- A guard that turns with a bearing's inner ring and throws dirt and water away before they reach the rubber seal.
- All distances are from the ball plane, along the shaft.
- Inner ring: ground land, 40.5 mm h6 (+0/-0.016 mm). The guard must stay put on it at 3,000 r/min with no extra piece.
- Rubber seal: its outer face stands still at 8.1 mm and must not be touched.
- Outer ring: its 55 mm mouth stands still around the guard and ends at 9.5 mm.
- Threaded holes in the land begin at 14.2 mm and must stay open.
- It works wet and dusty, with one on each side of the bearing: 400,000 a year.

With no extra piece allowed, the guard has to grip the land itself. I draw a collar from 0.5 mm DC01 strip and size its bore to 40.4 ±0.05 mm. Against the land's limits it is always 0.034 to 0.15 mm tight.

The disc is 54.2 mm across. It runs 0.4 mm clear of the 55 mm mouth, close enough to leave dirt only a narrow way in. Its inner face sits at 9 mm, 0.9 mm from the seal, because the press fit can bow the disc inward. Its outer face is then level with the end of the outer ring.

The collar points outward, away from the seal. The whole part is 2.2 mm high, so it ends at 11.2 mm, 3 mm short of the threaded holes. Four pointed ribs, about 0.7 mm high at the collar, are embossed between collar and disc and stiffen the bend. The finished part is blackened.

CAD program (FreeCAD, mm):

```python
"""Flinger. A disc with a drawn collar that grips the land, and pointed ribs embossed between the two.

z is 0 at the disc's inner face, 9 mm from the ball plane, and points away from the seal.
"""

import math

import FreeCAD as App
import Part
from FreeCAD import Vector

LAND_D = 40.5
FLINGER_T = 0.5
FLINGER_D = 54.2
FLINGER_H = 2.2
FLINGER_TIGHT = 0.1
RIBS = 4
RIB_ANGLE, RIB_TIP_R, RIB_W, RIB_H = 67, 25, 2.4, 0.9


def make_flinger_form(skin):
    """The cup and ribs that one side of the flinger follows: skin is 0 toward the seal, the strip's thickness outside."""
    bore = (LAND_D - FLINGER_TIGHT) / 2

    # The rib's triangle, drawn in from all three sides
    inset = FLINGER_T - skin
    low = -RIB_H + inset
    high = RIB_H - inset * math.hypot(RIB_W, 2 * RIB_H) / RIB_W
    half_w = RIB_W * (high - low) / (2 * RIB_H)
    x = bore - FLINGER_T
    corners = [Vector(x, -half_w, low), Vector(x, half_w, low), Vector(x, 0, high)]
    profile = Part.Face(Part.makePolygon(corners + corners[:1]))
    ridge = Vector(RIB_TIP_R - bore + FLINGER_T, 0, -RIB_H)
    rib = profile.extrude(ridge).translated(Vector(0, 0, FLINGER_T - skin))

    base = Part.makeCylinder(FLINGER_D / 2 + 5, 10, Vector(0, 0, -10))
    cup = Part.makeCylinder(bore + skin, FLINGER_H + 2 * FLINGER_T)
    form = base.fuse(cup).removeSplitter()
    root = [
        e for e in form.Edges
        if isinstance(e.Curve, Part.Circle)
        and abs(e.Curve.Radius - bore - skin) < 1e-6
        and abs(e.CenterOfMass.z) < 1e-6
    ]
    form = form.makeFillet(2 * FLINGER_T - skin, root)
    ribs = [rib.rotated(Vector(0, 0, 0), Vector(0, 0, 1), i * 360 / RIBS) for i in range(RIBS)]
    return form.multiFuse(ribs).translated(Vector(0, 0, skin))


flinger = Part.makeCylinder(FLINGER_D / 2, FLINGER_H)
flinger = flinger.common(make_flinger_form(FLINGER_T))
flinger = flinger.cut(make_flinger_form(0)).removeSplitter()

# The first rib is formed on +x, then the whole part is turned to its angle
result = flinger.rotated(Vector(0, 0, 0), Vector(0, 0, 1), RIB_ANGLE)
Part.show(result)
```
